Needed: 5,000 a year of the wall that closes a servo motor's body and carries its rear bearing and resolver. From the body's joint face, counting rearward, a 40 x 12 bearing starts at 0. It carries 135 N, must slide as the shaft grows, must not creep round, and is pushed forward by wave washers needing 2 mm. The body has a 91 mm register 7.5 deep, M4 threads at x ±28.5, y ±43 and a 3 mm dowel at (44, −25.5), which passes through to the cover. Its winding, with the leads laid on it, reaches 9.2 mm behind the joint face, 26 to 41 mm from the axis. The cover, 98 mm square, meets this part at 10 mm with the same register and four M4 screws on a 107 circle, the first at 45°. Both joints must be sealed to IP65, each by an 88 x 1.5 O-ring on this part's pilot. The resolver, 37 mm across, starts at 18 mm, turns 9° each way, is held by three M3 cleats on a 44 circle, the first at 30°, and has leads leaving at −6°. A screen sits at 28 mm on three M3 screws on a 52 circle, the first at 90°. Grommets for 11 mm holes in a 4 mm wall sit at (±16, 29), and an M4 earth screw at (−16, −32).

Two pilots, a bearing pocket and a resolver seat share one axis, so I cast the shape in A356 in a gravity die and turn it from both sides. The resolver's boss is cast solid for the riser.

- The bearing bore is 40.02 mm, loose enough to slide. An O-ring groove, 42.4 mm across, stops the ring from creeping.
- The pocket's floor lies 14 mm behind the joint face: 12 for the bearing and 2 for the washers. A 4 mm wall behind it takes their push.
- The web is 4 mm thick, as the grommets ask, with six ribs on its front.
- Pockets 12 mm across cut the resolver's boss at the three cleats. A fourth at −6° lets the leads out and gives them room to swing with the resolver.
- The body screws are sunk in the 10 mm rim. The cover screws have their own threads there, so opening the cover leaves the bearing in place.

The part in CadQuery (millimetres):

```python
"""Rear shield. Carries the sliding bearing, the resolver and the earth screw"""

import math
import cadquery as cq

TIE_X, TIE_Y = 28.5, 43
REGISTER_D, PILOT_PLAY, PILOT_L, PILOT_BORE_D = 91, 0.04, 7, 84
PILOT_D = REGISTER_D - PILOT_PLAY
GROOVE_D = 88.6
GROOVE_W = 2
GROOVE_FROM = 2.5
DOWEL_XY = (44, -25.5)
DOWEL_SLIP_D = 3.1
LEAD = 0.5  # lead-in chamfer
STOCK = 1.3
RIB_T = 3
CAST_R = 1.5
DRAFT_OUT, DRAFT_IN = 1.5, 3
M3 = 3
M3_TAP = 2.5
M4 = 4
M4_CLEAR = 4.5
M4_CBORE = 7.5
M4_SINK = 4.3
LOCK_WASHER = (4.3, 7, 0.5)
BODY = 98
REAR_CORNER_D = 124
SHIELD_T, SHIELD_WEB_T, SHIELD_BOSS_D, SHIELD_BOSS_OUT, SHIELD_RIB_H, SHIELD_LOBE_D = 10, 4, 46, 3, 3, 9
REAR_BEARING = (17, 40, 12, 24.4)  # 6203
REAR_SLIDE, WAVE_ROOM, SHIELD_WALL_T, SHIELD_WALL_D = 0.02, 2, 4, 32
CREEP_GROOVE_D, CREEP_GROOVE_FROM = 42.4, 5  # an O-ring keeps the sliding outer ring from creeping round in its warm seat
RESOLVER_D = 37
RESOLVER_BAND_L = 5
RESOLVER_SEAT_L = 10
RESOLVER_BOSS_D = 45
CLAMP_PCD = 44
CLAMP_HEEL = 0.5
CLAMP_POCKET_D = 12
SCREEN_PCD = 52
OUTLET_ANGLE = -6
SMALL_THREAD_L, SMALL_HOLE_L = 7, 8
GROMMET_Y = 29
GROMMET_SEAT_D = 11
EARTH_XY = (-16, -32)
EARTH_BOSS_D = 10
EARTH_BOSS_H = 6
SHIELD_BACK = SHIELD_T + PILOT_L
SHIELD_POCKET = REAR_BEARING[2] + WAVE_ROOM
SHIELD_SEAT = SHIELD_POCKET + SHIELD_WALL_T
SHIELD_TOP = SHIELD_SEAT + RESOLVER_SEAT_L
COVER_PCD = 107
SLIP = 0.02
SOCKET_X = 16
TIES = [(sx * TIE_X, sy * TIE_Y) for sx, sy in ((1, 1), (-1, 1), (-1, -1), (1, -1))]
GROMMETS = [(-SOCKET_X, GROMMET_Y), (SOCKET_X, GROMMET_Y)]


def polar(r, angle):
    return r * math.cos(math.radians(angle)), r * math.sin(math.radians(angle))


def circle_of(d, count, start):
    return [polar(d / 2, start + 360 * k / count) for k in range(count)]


def slope(height, angle):
    return height * math.tan(math.radians(angle))


COVER_SCREWS = circle_of(COVER_PCD, 4, 45)
CLAMP_SCREWS, SCREEN_SCREWS = circle_of(CLAMP_PCD, 3, 30), circle_of(SCREEN_PCD, 3, 90)
BOSS_GAPS = [*CLAMP_SCREWS, polar(CLAMP_PCD / 2, OUTLET_ANGLE)]


def turned(points):
    """A closed outline of (radius, z) points, turned about Z."""
    return cq.Workplane("XZ").polyline(points).close().revolve(360, (0, 0, 0), (0, 1, 0))


def level(z):
    return cq.Workplane("XY", origin=(0, 0, z))


def boss(place, d, height):
    """A drafted boss on the shield's back, d across at its top."""
    return cq.Solid.makeCone(d / 2 + slope(height, DRAFT_IN), d / 2, height, cq.Vector(*place, SHIELD_BACK), cq.Vector(0, 0, 1))


def pilot(face, way):
    """A pilot with its O-ring groove, from the joint face to its end."""
    r, root = PILOT_D / 2, GROOVE_D / 2
    steps = [(r, 0), (r, GROOVE_FROM), (root, GROOVE_FROM), (root, GROOVE_FROM + GROOVE_W), (r, GROOVE_FROM + GROOVE_W), (r, PILOT_L - 2 * LEAD), (r - LEAD, PILOT_L)]
    return [(x, face + way * z) for x, z in steps]


def facing_down(z):
    """A workplane at z that looks against Z."""
    return cq.Workplane(cq.Plane(origin=(0, 0, z), xDir=(1, 0, 0), normal=(0, 0, -1)))


SHIELD_BORE = [((REAR_BEARING[1] + REAR_SLIDE) / 2 + LEAD, -SHIELD_BOSS_OUT), ((REAR_BEARING[1] + REAR_SLIDE) / 2, 2 * LEAD - SHIELD_BOSS_OUT),
               ((REAR_BEARING[1] + REAR_SLIDE) / 2, SHIELD_POCKET), (SHIELD_WALL_D / 2, SHIELD_POCKET), (SHIELD_WALL_D / 2, SHIELD_SEAT)]
RESOLVER_SEAT = [((RESOLVER_D + SLIP) / 2 + LEAD, SHIELD_TOP), ((RESOLVER_D + SLIP) / 2, SHIELD_TOP - LEAD), ((RESOLVER_D + SLIP) / 2, SHIELD_SEAT)]
SHIELD_WEB, CLAMP_Z = SHIELD_BACK - SHIELD_WEB_T, SHIELD_SEAT + RESOLVER_BAND_L - CLAMP_HEEL


def inside_corner(edge):
    """The inside corners of the casting around its web, its ribs and its bosses."""
    start, end, middle = edge.startPoint(), edge.endPoint(), edge.Center()
    if math.hypot(start.x, start.y) > PILOT_D / 2:
        return False
    if abs(start.z - end.z) > 0.01:
        return edge.geomType() != "LINE"  # where drafted walls meet
    z = round(start.z, 2)
    if z == SHIELD_WEB - SHIELD_RIB_H:
        return edge.Length() < RIB_T  # the ends of the ribs
    if z == round(CLAMP_Z + STOCK, 2):
        return math.hypot(middle.x, middle.y) < CLAMP_PCD / 2 + 1  # clamp bosses against the resolver's boss
    return z in (SHIELD_WEB, SHIELD_BACK)


def shield_casting():
    """The die casting, with stock on its turned faces; it parts at the rear edge of its rim. The resolver's boss is solid, and carries the riser."""
    s, top, nose = STOCK, SHIELD_TOP + STOCK, -SHIELD_BOSS_OUT - STOCK
    rim, room, seat = PILOT_D / 2 + s, PILOT_BORE_D / 2, REAR_BEARING[1] / 2 - s
    height, corner = SHIELD_T + 2 * s, REAR_CORNER_D / 2
    # the motor's outline, a square with its corners cut on a circle
    casting = (
        facing_down(SHIELD_T + s)
        .rect(BODY, BODY)
        .extrude(height, taper=DRAFT_OUT)
        .intersect(turned([(0, SHIELD_T + s), (corner, SHIELD_T + s), (corner - slope(height, DRAFT_OUT), -s), (0, -s)]))
        .cut(level(-s).circle(rim - 1).extrude(height))
    )
    casting = casting.union(
        turned([(seat + 0.2, nose), (SHIELD_BOSS_D / 2, nose), (SHIELD_BOSS_D / 2 + slope(SHIELD_WEB - nose, DRAFT_IN), SHIELD_WEB),
                (room - slope(SHIELD_WEB + PILOT_L, DRAFT_IN - 1), SHIELD_WEB), (room, -PILOT_L - s), (rim - 0.1, -PILOT_L - s), (rim + 0.1, -s),
                (rim + 0.1, SHIELD_T + s), (rim - 0.1, SHIELD_BACK),
                (RESOLVER_BOSS_D / 2 + slope(top - SHIELD_BACK, DRAFT_IN), SHIELD_BACK), (RESOLVER_BOSS_D / 2, top),
                (0, top), (0, SHIELD_POCKET - s), (seat - 0.4, SHIELD_POCKET - s)])
    )
    for place in SCREEN_SCREWS:
        casting = casting.union(boss(place, SHIELD_LOBE_D, top - SHIELD_BACK))
    for place in circle_of(CLAMP_PCD + 2, 3, 30):
        casting = casting.union(boss(place, SHIELD_LOBE_D, CLAMP_Z + s - SHIELD_BACK))
    casting = casting.union(boss(EARTH_XY, EARTH_BOSS_D, EARTH_BOSS_H + s))
    rib_l, narrowing = (PILOT_BORE_D - SHIELD_BOSS_D) / 2 + 1, 2 * slope(SHIELD_RIB_H, DRAFT_IN)
    rib = (
        facing_down(SHIELD_WEB)
        .center((SHIELD_BOSS_D + PILOT_BORE_D) / 4, 0)
        .rect(rib_l, RIB_T)
        .workplane(offset=SHIELD_RIB_H)
        .rect(rib_l - narrowing, RIB_T - narrowing)
        .loft()
    )
    for k in range(6):
        casting = casting.union(rib.rotate((0, 0, 0), (0, 0, 1), 90 + 60 * k))
    return casting.edges().filter(inside_corner).fillet(CAST_R)


out, step = REAR_CORNER_D / 2 + 2, PILOT_BORE_D / 2 - 1
shield = shield_casting().intersect(
    turned([*SHIELD_BORE, *RESOLVER_SEAT[::-1], (out, SHIELD_TOP), (out, SHIELD_BACK + 1), (PILOT_D / 2 - 2 * LEAD, SHIELD_BACK + 1), *pilot(SHIELD_T, 1)[::-1],
            (out, SHIELD_T), (out, 0), *pilot(0, -1), (step, -PILOT_L), (step, -SHIELD_BOSS_OUT)])
)
shield = (
    shield
    .cut(level(CREEP_GROOVE_FROM).circle(CREEP_GROOVE_D / 2).circle((REAR_BEARING[1] - 1) / 2).extrude(GROOVE_W))
    .cut(level(CLAMP_Z).pushPoints(BOSS_GAPS).circle(CLAMP_POCKET_D / 2).extrude(RESOLVER_SEAT_L))
    .cut(level(SHIELD_BACK + EARTH_BOSS_H).pushPoints([EARTH_XY]).circle((EARTH_BOSS_D + 1) / 2).extrude(2))
)

# a drilled hole down from z = 0, with its point, its chamfer and its thread
r, mouth = M3_TAP / 2, M3 / 2
blind_hole = turned([(0, 0), (mouth + 0.3, 0), (mouth, -0.3), (mouth, -SMALL_THREAD_L), (r, -SMALL_THREAD_L),
                     (r, -SMALL_HOLE_L), (0, -SMALL_HOLE_L - slope(r, 20))])
for places, z in ((CLAMP_SCREWS, CLAMP_Z), (SCREEN_SCREWS, SHIELD_TOP)):
    for x, y in places:
        shield = shield.cut(blind_hole.translate((x, y, z)))

shield = (
    shield
    .copyWorkplane(level(SHIELD_T))
    .pushPoints(TIES)
    .cboreHole(M4_CLEAR, M4_CBORE, M4_SINK + LOCK_WASHER[2])
)
for places, d in (([*COVER_SCREWS, EARTH_XY], M4), (GROMMETS, GROMMET_SEAT_D), ([DOWEL_XY], DOWEL_SLIP_D)):
    shield = shield.copyWorkplane(level(SHIELD_TOP)).pushPoints(places).hole(d)

result = shield
```
